A small image computer in a drone gives off 6 W and hangs from the lid of its case. The lid closes the case and gets rid of the heat.

Origin at the middle of the case's top face:
- Case: an open tub, 40 × 48 mm outside with 3.5 mm corner radii, and M2.5 threads at (±16.5, ±20.5). The screws have 4.7 mm button heads.
- Computer: four M2 × 8 screws from below at (±8, ±14), through a 1.6 mm board and 4 mm spacers. A soft pad joins its processor to the lid.
- Leads pass 6 mm above the tub, and nothing may touch them.
- Air to 40 °C, stirred by the propellers.

We need 500 a year.

Six watts through a small pad has to spread before the air can take it, so the lid is a solid plate with fins, milled from 6061 aluminium and anodised.

The plate is 2.5 mm thick. The M2 screws have 8 - 1.6 - 4 = 2.4 mm left for thread, so they use nearly all of it and do not stand out on top. Fins 3 mm high bring the total to 5.5 mm, under the leads.

Six fins, 1.2 mm thick at 4 mm pitch, run the full 48 mm. Their sides add 6 × 2 × 3 × 48 = 1,728 mm² to a top of about 1,920 mm², nearly doubling it. At this pitch the computer's screw holes come up between two fins. Another pair, at ±14 mm, would run into the heads of the case screws, so the fins stop at ±10 mm.

The model, in OpenSCAD:

```openscad
// Computer lid.

$fn = 96;

eps = 0.01;

CLEAR = 2.7;  // clearance hole for a 2.5 screw

// The corners of a rectangle about the origin.
function four(x, y) = [[-x, y], [-x, -y], [x, y], [x, -y]];

CASE_W = 40;
CASE_L = 48;
CASE_R = 3.5;
CASE_SCREWS = four(16.5, 20.5);
LID_T = 2.5;
FIN_H = 3;
FIN_T = 1.2;
FIN_PITCH = 4;
FINS = 6;
COMPUTER_HOLES = four(8, 14);

module holes(points, d) {
    for (p = points)
        translate([p[0], p[1], -eps])
            cylinder(d = d, h = LID_T + FIN_H + 2 * eps);
}

module plate() {
    linear_extrude(LID_T)
        offset(r = CASE_R)
            square([CASE_W - 2 * CASE_R, CASE_L - 2 * CASE_R], center = true);
}

module fins() {
    for (i = [0 : FINS - 1])
        translate([(i - (FINS - 1) / 2) * FIN_PITCH - FIN_T / 2, -CASE_L / 2, 0])
            cube([FIN_T, CASE_L, LID_T + FIN_H]);
}

module lid() {
    difference() {
        union() {
            plate();
            fins();
        }
        holes(CASE_SCREWS, CLEAR);
        holes(COMPUTER_HOLES, 2);
    }
}

lid();
```
